- Locks a drone's folding arm in its flight position, and holds it again when folded. Turned by hand, outdoors.
- Datum: the top face of the hinge bracket's roof. The roof is 5.6 mm thick, with an M5 x 0.8 thread through it.
- Below it, in the arm's socket, a 90 degree countersink begins about 6.7 mm under the datum, where the socket's top slopes by 5 degrees. It is about 5.3 mm wide there, and runs into a 4 mm hole 7.3 mm under the datum. Cables pass from 13 mm under the datum.
- An O-ring, 4 x 1.5 mm, lies on the roof round the screw and must be squeezed to 1.15 mm.
- For the folded arm the screw goes into an M5 thread in a 3 mm cheek, and its full diameter must stand behind the socket.
- Load: 110 N sideways at the countersink in a hard landing. Thrust doesn't load it.
- Rain and vibration; 360 a year.

A plain pin in a hole would let the arm rattle, so the screw ends in a 45 degree cone that seats in the countersink and takes up the play. Ahead of the cone a 3.9 mm nose, 4 mm long, enters the 4 mm hole. It finds the hole before the cone seats, and would still hold the arm if the screw backed off a little. Its tip stops 11.4 mm under the datum, clear of the cables. In shear it sees 110 / 11.9 = 9 MPa.

From the knob's underside to the cone's end is 8.5 mm. That leaves 1.15 mm over the roof when the cone seats: a 23% squeeze on the O-ring, whose friction resists shaking loose. The neck under the knob is relieved to 3.9 mm for the ring. In the 3 mm cheek, the thread still stands 3.8 mm beyond the inner face.

The knob is 12 mm across, for fingers. It is all one turned piece in 303, which needs no coating against rain.

The part in FreeCAD (millimetres):

```python
"""Lock screw. A knurled M5 screw whose plain nose pins an arm; the cone behind the nose seats and takes up the play.
Origin on the knob's underside, 1.15 above the roof's top face when the cone seats; z points up into the knob.
The thread and the knurl on the knob's rim aren't drawn, but both must be made."""

import FreeCAD as App
import Part
from FreeCAD import Vector

LEAD_IN = 0.5
LOCK_THREAD = 5
LOCK_KNOB, LOCK_RELIEF, LOCK_NOSE, LOCK_NOSE_L, ARM_LOCK_L = (12, 3.5), 1.3, 3.9, 4, 8.5  # the last: from knob to nose


def spin(profile):
    """Revolves (radius, height) points about z."""
    points = [Vector(radius, 0, height) for radius, height in profile]
    half = Part.Face(Part.makePolygon(points + points[:1]))
    return half.revolve(Vector(0, 0, 0), Vector(0, 0, 1), 360)


(knob, high), nose, r, long, tip = LOCK_KNOB, LOCK_NOSE / 2, LOCK_THREAD / 2, ARM_LOCK_L, -ARM_LOCK_L - LOCK_NOSE_L
screw = spin([(0, high), (knob / 2 - LEAD_IN, high), (knob / 2, high - LEAD_IN), (knob / 2, 0), (nose, 0), (nose, -LOCK_RELIEF), (r, -LOCK_RELIEF),
              (r, r - nose - long), (nose, -long), (nose, tip + LEAD_IN), (nose - LEAD_IN, tip), (0, tip)])

result = screw
Part.show(result)
```
